The last reducer of a welding robot's wrist needs a housing that clamps it down and keeps dirt out. Its case has a flange 73 mm across, whose front face is the datum; from there a 56 mm body stands 22 mm forward. Eight M3 screws on a 65 mm circle go through the flange into the wrist and must hold it against 23 N m of twist.

The tool flange, 50 mm across, turns in the middle from 22.5 mm forward and must stand proud by at least 5 mm at 39 mm. A lip seal of 50 × 58 × 4 mm runs on it. The wrist swings between two prongs 80 mm apart. A fixed zero mark should be visible from the front. Weight here costs payload; spatter is constant, and 1,000 a year are needed.

A plain sleeve does all three jobs: it guards the reducer, presses on its flange and carries the seal. It is turned from hollow 6061-T6 bar, light at the arm's far end, and painted.

At 75 mm outside it clears the prongs by 2.5 mm a side. It is 33 mm long, which leaves the tool flange 6 mm proud. The bore is 56 mm for the first 24 mm, over the reducer's body and 2 mm past its end; then 53 mm, 1.5 mm clear of the turning flange; and 58 mm for the last 4 mm, where the seal is pressed in from the front.

The eight screws run through its full length in 3.4 mm holes, drilled from both ends because they are ten diameters deep. The twist puts 23/0.0325/8 = 88 N on each, which friction holds easily. A 2 mm dot in the front face is the zero mark.

The part in OpenSCAD (millimetres):

```openscad
// Wrist nose.

$fn = 96;

LEAD = 0.5;  // lead-in of seats, spigots and shaft ends

// a strain wave unit, here size 14
J6_UNIT_BODY = 56;
J6_UNIT_CIRCLE = 65;

WRIST_HALF = 38;
NOSE_LONG = 33;
NOSE_OUTER = 2 * WRIST_HALF - 1;
SEAT_TOP = 24;
LIP = 53;
LIP_TOP = NOSE_LONG - 4;
MOUTH = 58;

NOSE_HOLE = 3.4;
NOSE_HOLE_COUNT = 8;
NOSE_MARK = 2;  // J6 zero mark
NOSE_MARK_DEPTH = 1;
NOSE_MARK_X = -32;

eps = 0.2;

module half_section() {
    outer = NOSE_OUTER / 2;
    body = J6_UNIT_BODY / 2;
    lip = LIP / 2;
    mouth = MOUTH / 2;
    polygon([
        // outside
        [outer - LEAD, 0],
        [outer, LEAD],
        [outer, NOSE_LONG - LEAD],
        [outer - LEAD, NOSE_LONG],
        // bore, from the top down
        [mouth + LEAD, NOSE_LONG],
        [mouth, NOSE_LONG - LEAD],
        [mouth, LIP_TOP],
        [lip + LEAD, LIP_TOP],
        [lip, LIP_TOP - LEAD],
        [lip, SEAT_TOP + LEAD],
        [lip + LEAD, SEAT_TOP],
        [body, SEAT_TOP],
        [body, LEAD],
        [body + LEAD, 0]
    ]);
}

module nose_screws() {
    for (k = [0 : NOSE_HOLE_COUNT - 1])
        rotate([0, 0, 22.5 + 360 * k / NOSE_HOLE_COUNT])
            translate([J6_UNIT_CIRCLE / 2, 0, -eps])
                cylinder(d = NOSE_HOLE, h = NOSE_LONG + 2 * eps);
}

module zero_mark() {
    translate([NOSE_MARK_X, 0, NOSE_LONG])
        rotate_extrude()
            polygon([
                [0, -NOSE_MARK_DEPTH - 0.3 * NOSE_MARK],
                [NOSE_MARK / 2, -NOSE_MARK_DEPTH],
                [NOSE_MARK / 2, eps],
                [0, eps]
            ]);
}

difference() {
    rotate_extrude($fn = 192) half_section();
    nose_screws();
    zero_mark();
}
```
